A status lamp on a drone's circuit board shines upward, but the pilot looks at the nose. Design the piece that brings its light to the front.

All positions are from the camera's lens centre, along and square to the lens axis. That axis dips 10° toward the front while the board lies level, so the lamp's light leans 10° back from square to it. The nose bezel has an upright slot with round ends, 4.6 x 1.8 mm, centred 6.9 mm to the drone's left and 1.6 mm up. Its wall there is about 1 mm thick, with the inner face about 1.8 mm behind the datum. The visible face is bowed to about 36 mm radius, and your piece should finish flush with it.

The lamp lies on the board at the same sideways position, 5.2 mm below and 4.0 mm behind the datum. The camera's holder ends 4.2 mm to the side of the lens.

There is no load beyond a fingertip on the front. Yearly need: 500,000.

The light must turn from upward to forward within a few millimetres, so the guide is a plug on the front of a wedge.

The wedge's foot is 2.8 mm deep and stands over the lamp. Its back slopes forward as it rises, from 2.8 mm thick at the foot to 0.6 at the top over 8 mm of height. That puts the back in the path of the rising light all the way up. The back is matt, so it scatters light forward and fills the whole window instead of showing one bright spot.

Clear PC is injection moulded against polished inserts, with only the back left matt. The plug is 4.45 x 1.65 mm at its root, 0.15 under the slot each way, and its end follows the bezel's bow. The wedge is 2.2 mm wide at its front face, wider than the slot, so the guide cannot be pushed out through the front. It goes in from behind and is glued.

The wedge's polished sides and foot run up to 2.8 mm along the mould's pull, and the plug's sides about 1.3 mm, so without draft they would stick and scuff. These walls have 1° of draft, narrowing both ways from the wedge's front face, where the mould parts. That takes 0.05 mm a side off the wedge at the back of its foot, and 0.02 mm a side off the plug at its end.

CAD program (CadQuery, mm):

```python
"""Light guide."""

import cadquery as cq

PLAY = 0.1
NOSE_R = 36
PANEL_DEPTH = 0.15
LAMP_AT, LAMP_SIZE = (6.9, 1.6), (4.6, 1.8)
PIPE_Z, PIPE_Y = (-4.9, -2.1), (-3.8, 4.2)
TAPER = 0.0175  # 1 degree of draft


def nose_slab(inset):
    """What lies behind the nose's face, set in by inset, in the bezel's frame."""
    return cq.Workplane("XZ", origin=(0, 0, -NOSE_R)).circle(NOSE_R - inset).extrude(20, both=True)


def make_light_guide():
    """A plug in the bezel's window, on a wedge whose foot stands over the lamp and whose matt back throws the light forward."""
    back, front = PIPE_Z

    # Plug and wedge both narrow away from the wedge's front face, where the mould parts
    slack = 1.5 * PLAY
    end_slack = slack + 2 * 2 * TAPER
    plug = (
        cq.Workplane("XY", origin=(*LAMP_AT, front))
        .slot2D(LAMP_SIZE[0] - slack, LAMP_SIZE[1] - slack, 90)
        .workplane(offset=2)
        .slot2D(LAMP_SIZE[0] - end_slack, LAMP_SIZE[1] - end_slack, 90)
        .loft(ruled=True)
        .intersect(nose_slab(PANEL_DEPTH))
    )

    half, lean = LAMP_SIZE[1] / 2 + 0.2, 3 * TAPER
    sides = (
        cq.Workplane("XZ", origin=(LAMP_AT[0], 0, front))
        .polyline([(lean - half, -3), (half - lean, -3), (half + lean, 3), (-half - lean, 3)])
        .close()
        .extrude(10, both=True)
    )
    wedge = (
        cq.Workplane("YZ", origin=(LAMP_AT[0], 0, 0))
        .polyline([
            (PIPE_Y[0] + (front - back) * TAPER, back),
            (PIPE_Y[1] - 0.6 * TAPER, front - 0.6),
            (PIPE_Y[1], front),
            (PIPE_Y[0], front),
        ])
        .close()
        .extrude(3, both=True)
        .intersect(sides)
    )
    return wedge.union(plug)


result = make_light_guide()
```
